The installer's earth cable ends in a terminal inside a solar combiner box, where it meets the earth leads of the surge protector and of the housing.

- Three 6 mm² wires with ferrules, each in its own clamp, and one spare place.
- Leads arrive from both long sides; the installer tightens his from the front, with the box hanging on a wall.
- Screwed to an earthed steel plate with two M5 screws, 54 mm apart on the terminal's centreline. No insulation is needed.
- Carries current only in a fault or a surge, up to 40 kA for microseconds.
- The screws must not work loose in transport.
- 3,000 a year.

A solid bar that lies flat on the plate is its own mount. This one is brass, 10 × 15 mm and 68 mm long, sawn, drilled, tapped and tinned.

The four clamps sit between the two fixing holes, at a pitch of 10 mm. Each has a 7 mm hole right through, so a lead can enter from either side, and an M5 grub screw from the front. Above the hole there are 6 mm of metal for the thread.

The fixing holes are 5.5 mm, 54 mm apart. They pass through the full height, so the screws press the bar onto the plate and leave room for a spring washer under each head. Between a fixing hole and the nearest wire hole 5.75 mm of brass remain, and 4.25 mm at the ends.

CAD program (OpenSCAD, mm):

```openscad
// Earth bar.

$fn = 96;

M5_HOLE = 5.5;
// a way takes 16 mm2 in a bare ferrule, IEC 60947-1 gauge B7
BAR_W = 10;
BAR_H = 15;
EARTH_WAYS = 4;
WAY_PITCH = 10;
WAY_D = 7;
WAY_Z = 5.5;
CLAMP_SCREW = 5;
EARTH_BAR_L = 68;
EARTH_FIX = 54;
eps = 0.01;

function ways(count) = [for (k = [0 : count - 1]) (k - (count - 1) / 2) * WAY_PITCH];

module busbar(length, count) {
    difference() {
        translate([-length / 2, -BAR_W / 2, 0])
            cube([length, BAR_W, BAR_H]);
        for (x = ways(count))
            translate([x, 0, WAY_Z]) {
                rotate([90, 0, 0])
                    cylinder(d = WAY_D, h = BAR_W + 2 * eps, center = true);
                cylinder(d = CLAMP_SCREW, h = BAR_H);
            }
    }
}

difference() {
    busbar(EARTH_BAR_L, EARTH_WAYS);
    for (x = [-EARTH_FIX / 2, EARTH_FIX / 2])
        translate([x, 0, -eps])
            cylinder(d = M5_HOLE, h = BAR_H + 2 * eps);
}
```
